We need 4,000 a year of a panel that closes the frame behind a robot's cargo bay and holds the back of the plastic bay liner. Measured from the bay's centre, it lies against two 20 mm slotted uprights at ±171 mm, which take M4 nuts anywhere along their height. The liner ends in four bosses for 3.5 mm screws, at ±105 across and ±80 up, level with the uprights' rear faces. The bay carries 10 kg. A cable trunk climbs the rear face at +75 mm and needs flat places for 19 mm square tie mounts at heights −35 and +80. There is room for ±182 mm across and ±127 mm up.

A flat sheet does both jobs: it holds the liner, and as a web between the uprights it resists their leaning sideways. I cut it by laser from 1.5 mm aluminium 5052-H32 and anodise it. There are no bends.

If the liner's four screws carried the whole 100 N, each would press on its hole with 25 N, or about 5 MPa, so 1.5 mm is ample.

The sheet is 360 × 236 mm. M4 screws go through 4.5 mm holes at ±171 and ±90 into the uprights' slots, far apart so that the web is stiff against racking. The liner's holes are 3.8 mm. A 170 × 110 mm window with 20 mm corners runs from −130 to +40 across, which leaves solid sheet under the cable trunk and its mounts.

The part in CadQuery (millimetres):

```python
"""Bulkhead."""

import cadquery as cq

SIDES = (1, -1)
CLEAR = {3: 3.4, 4: 4.5, 5: 5.5, 6: 6.6, 8: 9}  # ISO 273 clearance holes
LINER_SCREWS = [(a * 105, b * 80) for a in SIDES for b in SIDES]
UPRIGHT = 20
UPRIGHT_Y = 171
BULKHEAD_T = 1.5
BULKHEAD_SCREWS = [(a * UPRIGHT_Y, b * 90) for a in SIDES for b in SIDES]


def prism(u0, u1, v0, v1, depth, radius):
    """A rectangular plate on YZ with one radius for all corners."""
    return (
        cq.Workplane("YZ")
        .moveTo((u0 + u1) / 2, (v0 + v1) / 2)
        .rect(u1 - u0, v1 - v0)
        .extrude(depth)
        .edges("|X")
        .fillet(radius)
    )


half = UPRIGHT_Y + UPRIGHT / 2 - 1
sheet = (
    prism(-half, half, -118, 118, BULKHEAD_T, 5)
    .cut(prism(-130, 40, -55, 55, BULKHEAD_T, 20))
    .pushPoints(BULKHEAD_SCREWS)
    .circle(CLEAR[4] / 2)
    .cutBlind(BULKHEAD_T)
    .pushPoints(LINER_SCREWS)
    .circle(3.8 / 2)
    .cutBlind(BULKHEAD_T)
)

result = sheet
```
